- Lower half of a small case on the wrist of a rehabilitation glove. It holds an air distributor and is sewn to the glove.
- Datum: centre of the joint plane; x toward the fingers, y toward the thumb.
- Cover above: bow-sided, 48 x 72 mm at the joint. Bosses of 4.4 mm at (-16.5, 27.5) and (9, -28) reach 0.6 mm below it, for 2.2 x 6.5 screws from below.
- Distributor: a bar of 7.8 mm, 49.4 mm long over its end caps, across at x = -9, its axis in the joint plane.
- Tubes of 6.5 mm cross the front wall at y = 20.5, 8.8, -5.9 and -18.4, swung 10, 14, 8 and 5°. One crosses the rear wall at y = 19.5.
- An 8 mm hose crosses the rear wall at y = -19.5. Tugs on it must not reach the distributor.
- Webbing, 25 mm wide from x = -10.5, passes 8 mm below the joint and is stitched to this part. It comes in under the thumb's side, and bends down to the glove at y = -8 on its rear edge and y = -14 on its front edge.
- 20,000 a year.

The webbing fixes the depth at 8 mm. I mould an ABS tray with walls and floor of 1.6 mm. The sides lean in by 12° toward the hand, which also frees the part from its mould.

Every tube crosses at the joint plane, so each opening is half in this part and half in the cover, and the tubes are simply laid in. The tube openings have 0.5 mm of play all round. The hose opening is only 7.2 mm across for an 8 mm hose, so the closed case grips it. On soft silicone hose this 1.6 mm wall holds only roughly 10 N, and a hose that catches on a chair pulls harder, so the grip alone does not keep tugs off the distributor. So before the cover goes on, a 2.5 mm cable tie is drawn tight round the hose, hard against the inside of the wall and with its head to the side; it cannot pass the opening. The distributor's barb ends 2.4 mm short of this wall, and on bare hose the tie would pinch off the air. So a stiff liner, 4 mm across with a 3 mm bore and 6 mm long, goes into the hose ahead of the barb, to lie under tie and wall. Tie and liner join the glove's parts list.

Two ribs with round seats carry the bar at y = ±13. Two rows of four 2 mm holes, 38 mm apart, take the stitches; they are sewn while the tray is still open. The screw posts stand clear of the webbing. They are counterbored from below to sink the heads, and a shallow seat on top of each locates the cover's boss. They stand close to the leaning side walls: the gaps are 1.8 and 1.4 mm at the joint, but would shrink to 0.1 mm and nothing at the floor, and leave a feather edge on the mould's core. So the foot of each gap is filled up to where it is 1 mm wide, 2.9 and 1.5 mm below the joint. At the first post the filling takes in the tray's corner, since the gap to the rear wall would also be only 0.9 mm at the floor. The plastic is nearly 5 mm thick there, so a shallow sink may show on the outside.

The part in CadQuery (millimetres):

```python
"""Manifold base."""

import math
import cadquery as cq

DRAFT = 0.6
DIGITS = {"thumb": (62, 26, 33, 6, 102, 10, 0), "index": (97, 19, 13.5, 7, 180, 6, -4), "middle": (105, 2.5, -1, 7, 180, 2, 0),
          "ring": (100, -13, -8.5, 7, 180, -9, 3), "little": (89, -23, -18, 6, 162, -24, 9)}
FINGERS = list(DIGITS)[1:]
SADDLE_AT = 8
SADDLE_WIDTH = 25
TUBE_D = 6.5
HOSE_D = 8
MANIFOLD_LENGTH, MANIFOLD_WIDTH, MANIFOLD_ENDS, MANIFOLD_BOW = 48, 72, 66, 7
MANIFOLD_AT = (18.5, -16.5)  # this part's datum on the glove: from the cuff, and across
SEWING_ROWS, SEWING_PITCH, SEWING_HOLE_D = (29.5, -8.5), 6, 2  # in the manifold's floor
SEWING_HOLES = [(SADDLE_AT + SADDLE_WIDTH / 2 - MANIFOLD_AT[0] + (k - 1.5) * SEWING_PITCH, y) for y in SEWING_ROWS for k in range(4)]
BASE_DEPTH = 8
MANIFOLD_WALL = 1.6
MANIFOLD_TAPER = 12
TUBE_PLAY, HOSE_GRIP = 0.5, 0.4  # the manifold's wall grips the hose, and takes a light pull off its barb; a cable tie inside the wall stops a hard one
MANIFOLD_SCREWS = [(-16.5, 27.5), (9, -28)]  # from below, clear of the webbing
# Place (x, y, turn), length, width and top of the fillings between screw posts and walls, where the mould's core would be less than 1 thick
GAP_FILLS = [((-19.1, 30.5, 0), 10, 10, -2.9), ((9.8, -30.9, 15), 6.8, 6, -1.5)]
HEADER_X = -9
HEADER_R = 3.9
HEADER_HALF = 23.5
OUTLETS = dict(zip(FINGERS, (19.5, 6.5, -6.5, -19.5)))
THUMB_PORT, HOSE_PORT = OUTLETS["index"], OUTLETS["little"]
FEED_WAYS = {"index": (20.5, 20.5, 10), "middle": (22.7, 8.8, 14), "ring": (23, -5.9, 8), "little": (21, -18.4, 5)}  # where each tube leaves the manifold, and its swing
RIB = 1.2


def drafted(length):
    return length * math.tan(math.radians(DRAFT))


def post(radius, z0, z1):
    """Upright and round, with this radius at z1, widening toward z0."""
    return (
        cq.Workplane("XZ")
        .polyline([(0, z0), (radius + drafted(z1 - z0), z0), (radius, z1), (0, z1)])
        .close()
        .revolve(360, (0, 0, 0), (0, 1, 0))
    )


def rib(length, thick, z0, z1):
    return (
        cq.Workplane("XY", origin=(0, 0, z0))
        .rect(length, thick + drafted(z1 - z0))
        .extrude(z1 - z0, taper=DRAFT)
    )


def rod(radius, x0, x1):
    return cq.Workplane("YZ", origin=(x0, 0, 0)).circle(radius).extrude(x1 - x0)


def placed(body, x, y, turn):
    return body.rotate((0, 0, 0), (0, 0, 1), turn).translate((x, y, 0))


def manifold_plan(z, inset):
    rear, front, ends = inset - MANIFOLD_LENGTH / 2, MANIFOLD_LENGTH / 2 - inset, MANIFOLD_ENDS / 2 - inset
    corner = front - MANIFOLD_BOW
    plan = (
        cq.Sketch()
        .segment((rear, ends), (rear, -ends))
        .arc((rear, -ends), (-MANIFOLD_BOW / 2, inset - MANIFOLD_WIDTH / 2), (corner, -ends))
        .arc((corner, -ends), (front, 0), (corner, ends))
        .arc((corner, ends), (-MANIFOLD_BOW / 2, MANIFOLD_WIDTH / 2 - inset), (rear, ends))
        .assemble()
        .vertices()
        .fillet(5.5 - inset)
        .reset()
    )
    return plan.moved(cq.Location(cq.Vector(0, 0, z)))


def manifold_block(z0, z1, inset=0, taper=MANIFOLD_TAPER):
    """The manifold's outside, less inset, between two heights on one side of the joint line."""
    plans = [manifold_plan(z, inset + abs(z) * math.tan(math.radians(taper))) for z in (z0, z1)]
    return cq.Workplane("XY").placeSketch(*plans).loft(ruled=True)


def manifold_ways(reach=4):
    """Where the tubes and the hose pass through the walls."""
    rear = MANIFOLD_WALL / 2 - MANIFOLD_LENGTH / 2
    ways = [(x, y, swing, TUBE_D / 2 + TUBE_PLAY) for x, y, swing in (*FEED_WAYS.values(), (rear, THUMB_PORT, 180))] + [(rear, HOSE_PORT, 180, HOSE_D / 2 - HOSE_GRIP)]
    return [placed(rod(radius, -3.5, reach), x, y, swing) for x, y, swing, radius in ways]


def header_cradles(z):
    header = cq.Workplane("XZ", origin=(HEADER_X, 0, 0)).circle(HEADER_R + 0.15).extrude(HEADER_HALF, both=True)
    y = (OUTLETS["index"] + OUTLETS["middle"]) / 2
    return [rib(13, RIB - 0.1, z, 0).translate((HEADER_X, side * y, 0)).cut(header) for side in (1, -1)]


def tray_room(z):
    """The tray's inside above its floor at z, less the filled feet of the gaps beside the screw posts."""
    room = manifold_block(z, 0, MANIFOLD_WALL)
    for place, length, width, top in GAP_FILLS:
        room = room.cut(placed(rib(length, width, -BASE_DEPTH, top), *place))
    return room


floor = MANIFOLD_WALL - BASE_DEPTH
base = manifold_block(-BASE_DEPTH, 0).faces("<Z").edges().fillet(1.5)
base = base.cut(tray_room(floor))
for way in manifold_ways():
    base = base.cut(way)
for cradle in header_cradles(floor):
    base = base.union(cradle)
base = base.cut(
    cq.Workplane("XY", origin=(0, 0, -BASE_DEPTH))
    .pushPoints(SEWING_HOLES)
    .circle(SEWING_HOLE_D / 2)
    .extrude(MANIFOLD_WALL)
)
for x, y in MANIFOLD_SCREWS:
    base = base.union(post(3.6, floor, 0).translate((x, y, 0)))
    base = base.cut(post(2.3, -BASE_DEPTH, -2).translate((x, y, 0)))
    base = base.cut(cq.Workplane("XY", origin=(x, y, 0)).circle(1.25).extrude(BASE_DEPTH, both=True))
    base = base.cut(cq.Workplane("XY", origin=(x, y, 0)).circle(2.35).extrude(0.6, both=True))  # seat that locates the cover's boss

result = base
```
